This part is the cold end of a fibre-filled furnace plug, and carries its handle. Datum: the centre of its open rim, with the axis pointing to the cold end.

- Rim: meets a quartz cup 200 mm outside and 194 mm inside. That cup's hot face lies at -45 mm and has a 4 mm heel radius.
- Handle: two 10 mm quartz legs at x = ±35 mm, their ends level at 48 mm.
- Dust filter: a quartz frit, 40 x 3 mm, on the axis, its upper face at 38.5 mm. It must breathe over nearly its whole face.
- Soft fibre layers, cut to suit, fill the cavity round and below the filter and grip the 194 mm bore.
- The 2.3 litre cavity must follow the tube's pressure, through the filter only.
- Loads: 200 N along the axis, and 150 N sideways 32 mm above the leg ends; 1 bar from outside, briefly.
- The closed plug must not topple in bores of 206 to 210 mm.
- Heat up to 1100 °C, vacuum, oxygen.
- 200 a year.

Everything that this part joins is quartz glass, so it is too. A tube end is closed on the glass lathe, and the closing pip, 8 mm across, is left open as a 3 mm vent.

The wall is 3 mm, to match the rim. The end is 5 mm thick because it carries the handle. A bar stresses it most at the vent: 0.88 x 0.1 x (80/5)² = 23 MPa, against 48 MPa design strength.

The shoulder, 20 mm outside and 17 mm inside, is an easy curve for the flame. With the other cup's heel it leaves a diagonal of 212 mm, so the plug can't topple. 

A ring 1.5 mm high, 40 mm outside and 36 mm inside, holds the frit off the end. Without it, only the part over the vent would breathe.

Two feet, laid by hand, rise 3 mm to the legs and flare from 10 to 16 mm. The sideways load bends their 10 mm tops by 150 x 32/2/98 = 24 MPa, before local peaks.

CAD program (build123d, mm):

```python
"""Cap. The cold end, standing on its rim."""

from build123d import *

BODY_D = 200  # slides in the 206 to 210 bore of an 8.5 inch process tube
BODY_H = 90
WALL = 3
END_T = 5  # the cold end, which carries the handle
SHOULDER_R = 20
BORE_R = BODY_D / 2 - WALL
SEAM_Z = BODY_H / 2
RIM_R = 0.4
CAP_H = BODY_H - SEAM_Z
CAP_DEPTH = CAP_H - END_T
PIP_D = 8
PIP_H = 1
VENT_D = 3
FRIT_D = 40
SEAT_W = 2
SEAT_H = 1.5
SEAT_R = 1
ROD_D = 10
HANDLE_W = 80
FOOT_R = 3  # weld fillet under each leg, laid on the cap before the handle comes
LEG_X = (HANDLE_W - ROD_D) / 2
STANDING = (Align.CENTER, Align.CENTER, Align.MIN)


def circles(shape):
    """The round edges, from the lowest to the highest."""
    return shape.edges().filter_by(GeomType.CIRCLE).group_by(Axis.Z)


with BuildPart() as cap:
    Cylinder(BODY_D / 2, CAP_H, align=STANDING)
    Cylinder(BORE_R, CAP_DEPTH, align=STANDING, mode=Mode.SUBTRACT)
    fillet(circles(cap)[-2], SHOULDER_R - WALL)
    fillet(circles(cap)[-1], SHOULDER_R)
    fillet(circles(cap)[0].sort_by(SortBy.RADIUS)[-1], RIM_R)
    # Seat for the frit
    with BuildSketch(Plane.XY.offset(CAP_DEPTH)):
        Circle(FRIT_D / 2)
        Circle(FRIT_D / 2 - SEAT_W, mode=Mode.SUBTRACT)
    extrude(amount=-SEAT_H)
    fillet(cap.edges(Select.LAST).group_by(Axis.Z)[-1], SEAT_R)
    # Pip and vent
    with BuildSketch(Plane.XZ):
        with BuildLine():
            pip = Line((VENT_D / 2, CAP_H), (PIP_D / 2, CAP_H))
            SagittaArc(pip @ 0, pip @ 1, PIP_H)
        make_face()
    revolve()
    Hole(VENT_D / 2)
    # Flared feet for the handle
    for x in (-LEG_X, LEG_X):
        with BuildSketch(Plane.XZ.shift_origin((x, 0, CAP_H))):
            Rectangle(ROD_D / 2 + FOOT_R, FOOT_R, align=Align.MIN)
            with Locations((ROD_D / 2 + FOOT_R, FOOT_R)):
                Circle(FOOT_R, mode=Mode.SUBTRACT)
        revolve(axis=Axis((x, 0, 0), (0, 0, 1)))

result = cap.part
```
